Oil for the grapple's cylinder comes down through a swivel on the slewing axis. This part carries the swivel's rotor on the frame and leads its two oil paths to hoses below. We make 300 a year.

Heights are from the frame plate's top face. The plate is 9.5 mm thick, of weldable steel, with a 58.4 mm hole on the axis.
- The rotor's foot is 47.95 mm across and stands 18 mm up. It must be centred. Two M8 screws at x = ±11 pass through it and reach 18.7 mm further down.
- Its oil passages open at y = ±10, each with an O-ring in the foot's face.
- The hose adapters have M14 x 1.5 studs, 12 mm long, that seal on a flat face about 20 mm across. They point to +y and -y, 28 mm below the plate's top.

Both paths see 300 bar. The drive pinion leaves a radius of 50 mm free above the plate.

The neck, the head and the rotor's seat share one axis, so I turn the block from S355 bar, which welds to the frame plate without trouble. A 58 mm neck goes through the plate, and a 66 mm head rests on it and sets the height before welding.

A recess 48 mm across and 2 mm deep centres the rotor's foot. It is cut after welding, as are the screw holes, because the weld would pull them off the axis.

Two 6 mm drillings go down 46 mm and meet the side ports. There are 14 mm of steel between them and about 8 mm between each and the nearest screw thread. The M8 threads are 21.5 mm deep, enough for the screws' 18.7 mm.

Milled flats, 26 mm from the axis, give each adapter a sealing face more than 22 mm wide and high.

CAD program (build123d, mm):

```python
"""Oil block, upright; z = 0 is its lower end, 39 mm below the frame plate's top face.

FRAME_TOP and OIL_BLOCK_Z are heights in the whole grapple.
"""

from math import cos, radians, sin, tan
from build123d import *

FINE = 1.5  # pitch of the ports' threads
LEAD_IN = 0.5
POINT = 140
SIDES = (1, -1)


def polar(r, angle, centre=(0, 0)):
    return centre[0] + r * cos(radians(angle)), centre[1] + r * sin(radians(angle))


FRAME_TOP = 527
PORT = 14
PORT_THREAD_L = 14.5
PORT_DEPTH = 17
OIL_D = 6
OIL_BLOCK_Z, OIL_BLOCK_L, OIL_BLOCK_D, OIL_BLOCK_HEAD_D, OIL_BLOCK_FLAT, OIL_PORT_Z = 488, 59, 58, 66, 26, 11
OIL_BLOCK_NECK, OIL_PILOT = FRAME_TOP - OIL_BLOCK_Z, 2
OIL_BLOCK_OUTSIDE = [(OIL_BLOCK_D - 2, 0), (OIL_BLOCK_D, 1), (OIL_BLOCK_D, OIL_BLOCK_NECK), (OIL_BLOCK_HEAD_D, OIL_BLOCK_NECK), (OIL_BLOCK_HEAD_D, OIL_BLOCK_L - 1), (OIL_BLOCK_HEAD_D - 2, OIL_BLOCK_L)]
OIL_BLOCK_THREAD_L, OIL_BLOCK_DRILL_L, OIL_BLOCK_FLAT_L = 21.5, 25, 24
ROTOR_FOOT_D = 48
ROTOR_BOLT_X = 11
PASSAGE_Y = 10


def section(outside, inside=None):
    """Half the section of a round piece, from its (diameter, z) contours."""
    inside = inside or [(0, outside[0][1]), (0, outside[-1][1])]
    with BuildSketch(Plane.XZ) as sketch:
        Polygon([(d / 2, z) for d, z in outside + inside[::-1]], align=None)
    return sketch.sketch


class Drilled(BasePartObject):
    """A hole down from the face, with the drill's point; thread: (diameter, length) of its tapped mouth."""

    def __init__(self, d, depth, thread=None, point=POINT):
        contour = [(d, -depth), (d, -thread[1]), (thread[0], -thread[1]), (thread[0], 0)] if thread else [(d, -depth), (d, 0)]
        points = [(0, 0, -depth - d / 2 / tan(radians(point / 2))), *[(a / 2, 0, z) for a, z in contour], (0, 0, 0)]
        super().__init__(Solid.revolve(Face(Wire.make_polygon(points)), 360, Axis.Z), mode=Mode.SUBTRACT)


def at(point, z_dir=(0, 0, 1), x_dir=None):
    return Location(Plane(point, x_dir=x_dir, z_dir=z_dir))


def radial(r, angle, z, centre=(0, 0)):
    """A place on a round face, looking outward."""
    return at((*polar(r, angle, centre), z), (*polar(1, angle), 0))


floor = OIL_BLOCK_L - OIL_PILOT
with BuildPart() as block:
    revolve(section(OIL_BLOCK_OUTSIDE), Axis.Z)
    revolve(section([(ROTOR_FOOT_D, floor), (ROTOR_FOOT_D, OIL_BLOCK_L - LEAD_IN), (ROTOR_FOOT_D + 2 * LEAD_IN, OIL_BLOCK_L)]), Axis.Z, mode=Mode.SUBTRACT)
    for s in SIDES:
        with Locations((0, s * (OIL_BLOCK_FLAT + 5), 0)):
            Box(OIL_BLOCK_D, 10, OIL_BLOCK_FLAT_L, align=(Align.CENTER, Align.CENTER, Align.MIN), mode=Mode.SUBTRACT)
        with Locations(radial(OIL_BLOCK_FLAT, s * 90, OIL_PORT_Z)):
            Drilled(PORT - FINE, PORT_DEPTH, (PORT, PORT_THREAD_L))
        with Locations((0, s * PASSAGE_Y, floor)):
            Drilled(OIL_D, floor - OIL_PORT_Z)
        with Locations((s * ROTOR_BOLT_X, 0, floor)):
            Drilled(6.8, OIL_BLOCK_DRILL_L, (8, OIL_BLOCK_THREAD_L))

result = block.part
```
